A ball launcher's head is turned by hand and must click into set directions. A small sprung pin does this in two places: on a flat face with grooves 14.5 mm from the pivot, and on a tube with notches at a radius of 24.3 mm.

Measured from the grooved face:
- The grooves are V-shaped, 1 mm deep, with flanks at 30° to the face.
- The pin slides in a bore that starts 0.5 mm above the face. It is 5.4 mm across and narrows by 0.6° a side.
- A steel spring, 3.0 mm outside, pushes the pin with 4 N when it is 8 mm long. Its far end is gripped on a peg, seated 9.83 mm above the face.
- Pin and spring must not drop out while the housing is open.
- It runs without grease.
- The pair in each machine makes 8,000 a year.

The spring needs 8 mm of length, yet its seat is only 9.83 mm from the face, so it has to go inside the pin. That makes the pin a hollow plunger, 5.2 mm across and 9.6 long. I mould it in acetal, which slides dry.

Its tip is a cone whose flanks match the groove's 30°, with a 0.8 mm flat at the end. It rests on the flanks with the flat 0.77 mm below the face. To leave the groove it must rise by that much, and it has 1.0 mm of room behind it. Without friction the flank holds 4 x tan 30° = 2.3 N, or 0.033 N m at 14.5 mm.

About 8 mm of the pin runs in the bore, so it does not tip and stick. The spring stands on a floor 2.6 mm from the tip. There the hole is 0.04 mm a side tighter than the coil and grips it, so spring and pin stay together. Above that the hole is wider and the coil moves freely.

The model, in CadQuery:

```python
"""Detent pin, tip down. z = 0 is the flat of its tip, which rests 0.77 mm below the grooved face; z runs into the bore."""

import math
import cadquery as cq

RIB_DRAFT = 0.6
DETENT_D = 5.2
DETENT_L = 9.6
DETENT_FLOOR = 2.6
DETENT_FLAT = 0.4
DETENT_FLANK = 30
DETENT_COIL = 3
DETENT_GRIP = 0.04


def tan(angle):
    return math.tan(math.radians(angle))


DETENT_TIP = (DETENT_D / 2 - DETENT_FLAT) * tan(DETENT_FLANK)

r, coil = DETENT_D / 2, DETENT_COIL / 2

result = (
    cq.Workplane("XZ")
    .polyline([
        (0, 0),
        (DETENT_FLAT, 0),
        (r, DETENT_TIP),
        (r - (DETENT_L - DETENT_TIP) * tan(RIB_DRAFT), DETENT_L),
        (coil + 0.12, DETENT_L),
        (coil + 0.06, DETENT_FLOOR + 1.5),
        (coil - DETENT_GRIP, DETENT_FLOOR + 0.8),
        (coil - DETENT_GRIP, DETENT_FLOOR),
        (0, DETENT_FLOOR),
    ])
    .close()
    .revolve(360, (0, 0), (0, 1))
)
```
